This is the pivot of a folding drone boom. The boom turns on it by hand through 97°, a few times a day, and in flight it carries the thrust's reaction.

The pivot passes through a fork whose two cheeks are each 7 mm thick, with outer faces 46 mm apart and reamed 5 mm H7 holes in line. Between the cheeks sits the boom's lug with two plastic bushes with a 5.05 mm bore. Each is 8 mm long plus a 0.8 mm flange, which lies close against the cheek.

At full thrust the boom pushes across the pivot with 680 N, shared by both sides. The joint must come apart in the field without damage, and must not work loose under rotor vibration. It sees dust and damp but gets no grease. 300 a year.

Each side carries 340 N. It acts at the middle of the bush and is held at the middle of the cheek, about 8 mm away, so the pin is mainly in bending: 340 N x 8 mm over a section modulus of 12.05 mm³ is about 226 MPa. Shear is only 340 N over 19.4 mm², 17.5 MPa. The hardened steel chosen here yields above 1000 MPa, so strength is easy; wear and rust decide the material. I turn it from 420 stainless, harden it to 50 HRC and grind it, which gives the dry bushes a smooth, hard surface. Their pressure is 340 / (4.97 x 8), about 8.6 MPa.

The diameter is 4.97 mm, so it slides through both reamed holes by hand.

Both ends have a groove 4 mm in diameter and 0.75 mm wide for a snap-on retaining clip. The grooves' inner edges are 46.1 mm apart, which leaves 0.1 mm over the fork. Each 0.7 mm clip has another 0.05 mm in its groove, so the end play is 0.2 mm. They lie outside the cheeks, so the reduced section carries no shear. With a clip at each end, the pin can leave from either side. Another 1.75 mm backs each groove, with a 0.4 mm chamfer for entry, 51.1 mm in all.

The model, in build123d:

```python
"""Hinge pin."""

from collections import namedtuple
from build123d import *

ADD = Mode.ADD
CUT = Mode.SUBTRACT
PITCH = {2: 0.4, 2.5: 0.45, 3: 0.5, 4: 0.7, 5: 0.8}  # ISO 261 coarse
Turned = namedtuple("Turned", "outside inside", defaults=[()])  # corners (diameter, z, chamfer), z rising
PIN_D = 5
BLOCK_HALF = 23
PIN_GRIP, PIN_FIT, CLIP_GROOVE = 2 * BLOCK_HALF + 0.1, PIN_D - 0.03, 0.75
HINGE_PIN = Turned([(PIN_FIT, -2.5, 0.4), (PIN_FIT, -CLIP_GROOVE), (4, -CLIP_GROOVE), (4, 0), (PIN_FIT, 0), (PIN_FIT, PIN_GRIP), (4, PIN_GRIP), (4, PIN_GRIP + CLIP_GROOVE),
                    (PIN_FIT, PIN_GRIP + CLIP_GROOVE), (PIN_FIT, PIN_GRIP + 2.5, 0.4)])  # DIN 6799 grooves


def outline(points):
    """A polygon; a third number rounds that corner."""
    with BuildSketch(mode=Mode.PRIVATE) as shape:
        area = sum(a[0] * b[1] - a[1] * b[0] for a, b in zip(points, points[1:] + points[:1]))
        Polygon(*[p[:2] for p in (points if area > 0 else points[::-1])], align=None)
        for x, y, *radius in points:
            if radius:
                fillet(shape.vertices().sort_by_distance((x, y, 0))[0], radius[0])
    return shape.sketch


def boss(d, at, way, length, mode=ADD):
    with Locations(Plane(at, z_dir=way)):
        Cylinder(d / 2, length, align=(Align.CENTER, Align.CENTER, Align.MIN), mode=mode)


def tap_drill(bore):
    """Diameter and full depth of the hole under a thread."""
    return bore.d - PITCH[bore.d], bore.depth + 3 * PITCH[bore.d]


def drill(table):
    for bore in table:
        boss(bore.d, bore.at, bore.way, bore.depth, CUT)
        if bore.kind == "tapped":
            boss(tap_drill(bore)[0], bore.at, bore.way, tap_drill(bore)[1], CUT)


def section(profile):
    """The closed half section (radius, z) of a turned piece, with its chamfers."""
    low, high = profile.outside[0][1], profile.outside[-1][1]
    inside = list(profile.inside) or [(0, low)]
    inside += [(0, high)] if inside[-1][1] < high else []
    ring, points = [*profile.outside, *reversed(inside)], []
    for k, (d, z, *edge) in enumerate(ring):
        for other in (ring[k - 1], ring[(k + 1) % len(ring)]) if edge else ():
            step = Vector((other[0] - d) / 2, other[1] - z).normalized() * edge[0]
            points.append((d / 2 + step.X, z + step.Y))
        points += [] if edge else [(d / 2, z)]
    return points


def spin(profile, mode=ADD):
    revolve(Plane.XZ * outline(section(profile)), Axis.Z, mode=mode)


profile = HINGE_PIN
table = ()

with BuildPart() as piece:
    spin(profile)
    drill(table)

result = piece.part
```
